Between the ceramic of a rectifier bridge and the floor of its aluminium housing, this part spreads the heat of six chips, 40 W each, and supports the ceramic, which is 51 × 53 × 0.63 mm, notched at both ends round the housing's bosses to a length of 42 mm at y = 0, and is soldered on top at 250 °C. Measured from the common centre, the live copper above reaches x = ±22 and y = ±23 mm; the part is bonded with 0.1 mm of adhesive (2 W/mK) into a seat cut 0.5 mm deep to its outline by a 12 mm cutter with 0.15 mm of play a side, the housing leaves 41.9 mm of flat floor in x and 54 mm in y, and the ceramic must stand at least 1.4 mm above the floor round the seat. It has to bend the ceramic as little as possible in cooling, down to −40 °C, at 50,000 a year.

Copper spreads the heat and takes solder. Over the plate's 1,855 mm² the adhesive costs 0.1 mm / (2 W/mK × 1,855 mm²) = 0.027 K/W, or 6.5 K at 240 W.

The plate is 41 mm long, so that with its play the seat is 41.3 mm and stays on the flat floor. Its 46 mm width ends under the outer edges of the live copper, and the ceramic overhangs it by 3.5 mm there for insulation.

Thickness is 2 mm. Less the seat's depth and plus the bond line, that puts the ceramic 1.6 mm above the floor. It is also three times the ceramic's thickness, so the pair bows less than with a 1 mm plate, but not little. As the solder cools by 200 K, copper shrinks by 0.2% more than the ceramic; without creep that would bend the two alone to a radius of about 950 mm, a bow of 46² / (8 × 950) = 0.28 mm across the width, nearly three times the bond line. Creep in the solder and the live copper on top lessen it. The remaining bow has to be measured, since each 0.1 mm that it adds to the adhesive's mean thickness costs another 6.5 K.

It is blanked from strip and tumbled, since a burr would bear on the ceramic or the seat. The 6 mm corners let the seat's cutter follow the outline.

The part in build123d (millimetres):

```python
"""Base plate. Spreads the heat; it is thick, so that it bends the ceramic less as both cool from soldering."""

from build123d import *

BASE_L, BASE_W, BASE_T, BASE_R = 41, 46, 2, 6

with BuildPart() as plate:
    with BuildSketch():
        RectangleRounded(BASE_L, BASE_W, BASE_R)
    extrude(amount=BASE_T)

result = plate.part
```
